A gripper's central pinion, 22 teeth of module 0.5, moves each jaw through a short rack, of which 1,000 are needed a year; in a strike the teeth carry 200 N. Measured from the middle of the rack's seat on the jaw's slider, with y from the pinion's axis, the slider offers 2.5 mm dowels at x ±8.8 and M3 clearance holes at x ±3.7, all at y 11.5, in a recess 24 long. The pinion travels over x ±5 and stands from 0.3 above the seat upwards, a rail passes 4.5 above the seat, and a fixed 4 mm steel pin at y 19, which moves over the same ±5 mm, must end the travel both ways.

The pitch line lies at half of 22 x 0.5, or 5.5 mm from the pinion's axis. Twelve tooth gaps, 17.3 mm from first to last, cover the ±5 mm of travel with teeth to spare at both ends.

The rail above allows 4.5 mm, so the rack is 4 thick and 3.7 of that meshes. With a form factor of 0.48, 200 N gives 200 / (3.7 x 0.5 x 0.48) = 225 MPa at the tooth root. C45 bears that, and induction hardening of the teeth to 52 HRC is there for wear. The body stays soft enough for its M3 threads.

The plate reaches back to y 21 so that it can also be the stop. A notch 14 long leaves the 4 mm pin exactly 10 mm, and a 4 mm lug at each end takes the blow.

It is milled from flat bar, and the teeth are cut on the two dowel holes that later locate it.

The model, in build123d:

```python
"""Rack. x starts at the jaw's gripping face, so the middle of the seat lies at x = -19; y starts at the pinion's axis, and z = 0 is the seat."""

import math
from build123d import *

GRIP_X = 21
OPEN, CLOSE = 3, 7
RAIL_Y = 11.5
RECESS_X = (-31, -7)
DOWEL_D = 2.5
RACK_M = 0.5
RACK_PINION = 22
RACK_FACE = 4
RACK_Y, RACK_PITCH = RACK_M * RACK_PINION / 2, math.pi * RACK_M
RACK_GAPS = [k * RACK_PITCH - GRIP_X for k in range(-4, 8)]
RACK_X, RACK_TIP, RACK_BACK = (RECESS_X[0] + 1, RECESS_X[1] - 1), RACK_Y - RACK_M, 21
RACK_SCREWS, RACK_DOWELS = [[(sum(RACK_X) / 2 + side * x, RAIL_Y) for side in (-1, 1)] for x in (3.7, 8.8)]
STOP_D = 4
STOP_Y = 19
NOTCH_X, NOTCH_Y = (-GRIP_X - OPEN - STOP_D / 2, -GRIP_X + CLOSE + STOP_D / 2), STOP_Y - STOP_D / 2 - 0.5
RACK_PLAN = [(RACK_X[0], RACK_TIP, 0), (RACK_X[1], RACK_TIP, 0), (RACK_X[1], RACK_BACK, 1), (NOTCH_X[1], RACK_BACK, 0), (NOTCH_X[1], NOTCH_Y, 2.2),
             (NOTCH_X[0], NOTCH_Y, 2.2), (NOTCH_X[0], RACK_BACK, 0), (RACK_X[0], RACK_BACK, 1)]
BACKLASH = 0.03
PRESSURE_ANGLE = 20
SLIP = 0.02
DOWN = (Align.CENTER, Align.CENTER, Align.MAX)


def plan(corners):
    """A face from corners (x, y, radius)."""
    face = Face(Wire.make_polygon([(x, y) for x, y, _ in corners]))
    for x, y, radius in corners:
        if radius:
            face = face.fillet_2d(radius, [face.vertices().sort_by_distance((x, y, 0))[0]])
    return face if face.normal_at().Z > 0 else -face


def faces_at(points, z, below=False):
    """Locations on a face that looks up, or on one that looks down."""
    return Locations(*[Pos(x, y, z) * Rot(180 * below, 0, 0) for x, y in points])


def bore(d, depth, lead_in=0.0):
    Cylinder(d / 2, depth, align=DOWN, mode=Mode.SUBTRACT)
    if lead_in:
        Cone(d / 2, d / 2 + lead_in, lead_in, align=DOWN, mode=Mode.SUBTRACT)


slope, gap = math.tan(math.radians(PRESSURE_ANGLE)), RACK_PITCH / 4 + BACKLASH / 2
with BuildPart() as rack:
    extrude(plan(RACK_PLAN), RACK_FACE)
    with BuildSketch():
        with Locations(*[(x, RACK_Y) for x in RACK_GAPS]):
            tip, root = gap + RACK_M * slope, gap - 1.25 * RACK_M * slope
            Polygon((-tip, -RACK_M), (tip, -RACK_M), (root, 1.25 * RACK_M), (-root, 1.25 * RACK_M), align=None)
    extrude(amount=RACK_FACE, mode=Mode.SUBTRACT)
    with faces_at(RACK_SCREWS, 0, below=True):
        bore(3, RACK_FACE)
    with faces_at(RACK_DOWELS, 0, below=True):
        bore(DOWEL_D + SLIP, RACK_FACE, 0.2)

result = rack.part
```
